- Fastens a hose boom to the side of a machine column.
- Neighbours: the column's wall is flat grey iron, 40 thick, and ends 580 above the boom's foot. The boom's upright post is a box tube 101.6 square, to be welded to this part from the foot upward.
- Load: hoses and boom together pull down with 1.5 kN, jerks included. The pull acts 1,175 out from the wall and 745 to one side of the post.
- The column travels and stops all day; coolant mist.
- The boom must come off for transport.
- Needed: eight a year.

The load tips the boom away from the wall with 1.5 × 1.175 = 1.8 kN·m, so height matters most. A plate 520 high fits under the column's top and puts its screw rows at 50, 260 and 470. Tipping about the foot, each top screw then takes only about 1.4 kN. The sideways offset adds about 1.2 kN of shear at the corners. Six M16 are ample, and they find 26 of thread in the wall.

The plate is 230 wide. Its screws stand 85 from the middle, 34 outside the tube, which leaves room for the weld and for the heads.

It is cut by plasma from 19.05 mild steel plate and drilled. That thickness is more than the stress asks for: a top screw's pull, spread over 100 of height, gives 6 × 1,400 × 34 / (100 × 19²) = 8 MPa.

CAD program (FreeCAD, mm):

```python
"""Boom plate."""

import FreeCAD as App
import Part
from FreeCAD import Vector

SLAB = 19.05
CLEAR = {4: 4.5, 5: 5.5, 6: 6.6, 8: 9, 10: 11, 12: 13.5, 14: 15.5, 16: 17.5, 20: 22, 24: 26, 30: 33}
SIDES = (-1, 1)

BOOM_SCREWS = [Vector(s * 85, y, 0) for s in SIDES for y in (50, 260, 470)]

plate = Part.makeBox(230, 520, SLAB, Vector(-115, 0, 0))
corners = [e for e in plate.Edges if e.BoundBox.ZLength > SLAB / 2]
plate = plate.makeFillet(10, corners)
plate = plate.cut([Part.makeCylinder(CLEAR[16] / 2, SLAB, place) for place in BOOM_SCREWS])

result = plate
Part.show(result)
```
